Two battery strings leave a breaker on separate studs, 25 A each, and have to join and feed two output sockets. One conductor does this for plus and one for minus; I want a single part number for both.

Measure from the cabinet's centre line (x) and the breaker's load studs (z 0). For one pole the M6 studs are at x 9.5 and 28.5, z 0. The sockets' M5 studs are at x 16, z 39.5 and 67.5. All the seats lie in one plane, and the other pole is the mirror image about x 0. Between the poles an earth strip fills x -6 to 6 from z 33.5 to 73.5. A steel flange stands at x 40. Bare metal keeps 3 mm from anything of another potential.

Either socket may carry the full 50 A. Indoors, up to 40 °C. 8,000 a year.

All four studs lie in one plane, so a flat blank joins them without a bend. Being flat, it can be turned over to serve the mirrored pole.

The material is 2 mm ETP copper, tinned so that the bolted joints stay good. A foot 32 x 14 takes both M6 studs, and a stem 12 wide runs up to the M5 ones. In the stem 50 A gives 50 / 24 = 2.1 A/mm2. Beside the first socket's 5.5 mm hole it is 50 / 13 = 3.8, but only for a few millimetres clamped under a washer.

The foot starts at x 3, so the two bars stay 6 mm apart. The stem starts at x 10, 4 mm from the earth strip, and the foot ends 5 mm short of the steel flange.

At 8,000 a year a compound die cuts outline and holes in one stroke. It needs webs wider than the sheet is thick; the narrowest here is 3.2 mm. Corners have a 2 mm radius.

The model, in CadQuery:

```python
"""Busbar. Its z 0 lies 50.5 above the breaker's load studs; x 0 is the cabinet's centre line."""

import cadquery as cq

SIDES = (-1, 1)
CLEAR = {3: 3.4, 4: 4.5, 5: 5.5, 6: 6.6}  # ISO 273
BREAKER_Z = -75
BREAKER_POLE_X = [(i - 1.5) * 19 for i in range(4)]  # the inner poles switch the lower string, the outer ones the upper
BREAKER_STUD_Z = 24.5
PORTS_Z = 3
PORT_PITCH = 28
PORT_POLE_X = 16
PORT_Z = [PORTS_Z + s * PORT_PITCH / 2 for s in SIDES]
BAR_T = 2
BAR_W = 12
LOAD_Z = BREAKER_Z + BREAKER_STUD_Z


def across(size, middle=0):
    return middle - size / 2, middle + size / 2


(inner, outer), (low, high), top = across(BAR_W, PORT_POLE_X), across(14, LOAD_Z), PORT_Z[1] + 7
near, far = BREAKER_POLE_X[2] - 6.5, BREAKER_POLE_X[3] + 6.5
bar = (
    cq.Workplane("XZ")
    .polyline([(near, low), (far, low), (far, high), (outer, high), (outer, top), (inner, top), (inner, high), (near, high)])
    .close()
    .extrude(BAR_T / 2, both=True)
    .edges("|Y")
    .fillet(2)
)
bar = bar.pushPoints([(x, LOAD_Z) for x in BREAKER_POLE_X[2:]]).circle(CLEAR[6] / 2).cutThruAll()
bar = bar.pushPoints([(PORT_POLE_X, z) for z in PORT_Z]).circle(CLEAR[5] / 2).cutThruAll()

result = bar
```
